We need the cross member that ties the front of a small utility vehicle's frame together. Two are used per vehicle, 20 a year. Take the vehicle's centreline and the tops of the frame posts as datum.

- It rests on two 50 mm square posts at 160 mm either side of centre.
- Suspension towers, 110 mm wide, stand on it at 385 mm either side. In a 3 g pothole each tower puts 3.4 kN into it, up or down.
- On one of the two, 60 mm square roll-frame stanchions stand at 625 mm either side and must be fully supported. Allow 1 kN on each.

All neighbours are steel and are welded on. It lives in mud and water.

The member is a beam with two overhanging ends, so I want a closed section that neighbours can be welded to anywhere. Box tube in S235, 60 wide, 50 high and 3 mm thick, sawn square, does this without any tooling.

The 60 mm width matches the stanchions and reaches 5 mm past the 50 mm posts on each side, which leaves room for the weld. The length is 1,310 mm, which ends flush with the stanchions' outer faces.

The worst section is at the post's outer face, 185 mm from centre. The tower gives 3.4 kN x 200 mm = 680 N m and the stanchion 1 kN x 440 mm = 440 N m. With a section modulus of 9.1 cm³ the sum makes about 123 MPa, roughly half of yield. There are no holes, so one plain length serves both places.

Open ends would let in mud and water, which rust the 3 mm wall from inside, where paint hardly reaches. So each end is closed by a 3 mm steel plate, 53 x 43 mm with 4 mm corner radii, set 3 mm inside the tube and welded all round. The weld fills the 0.5 mm gap round the plate and stays within the 1,310 mm length.

The model, in CadQuery:

```python
"""Front member. x runs across the vehicle and z up; the origin is on the centreline in the middle of the tube, 25 mm above the tops of the posts."""

import cadquery as cq

CAB_BOX = (60, 60, 3)
FRONT_BOX = (60, 50, 3)
SILL_X = 625
CAB_HALF = CAB_BOX[0] / 2
CAB_OUTSIDE = SILL_X + CAB_HALF
END_T, END_INSET = 3, 3  # the plates that close the tube, and how far inside its ends they lie

section = FRONT_BOX
length = 2 * CAB_OUTSIDE

w, h, wall = section
bore = cq.Workplane("XY").box(length, w - 2 * wall, h - 2 * wall).edges("|X").fillet(wall)
piece = cq.Workplane("XY").box(length, w, h).edges("|X").fillet(2 * wall).cut(bore)

# each plate is cut 53 x 43 and drawn with the weld that fills the gap round it
plate = cq.Workplane("XY").box(END_T, w - 2 * wall, h - 2 * wall).edges("|X").fillet(wall)
for end in (1, -1):
    piece = piece.union(plate.translate((end * (length / 2 - END_INSET - END_T / 2), 0, 0)))

result = piece
```
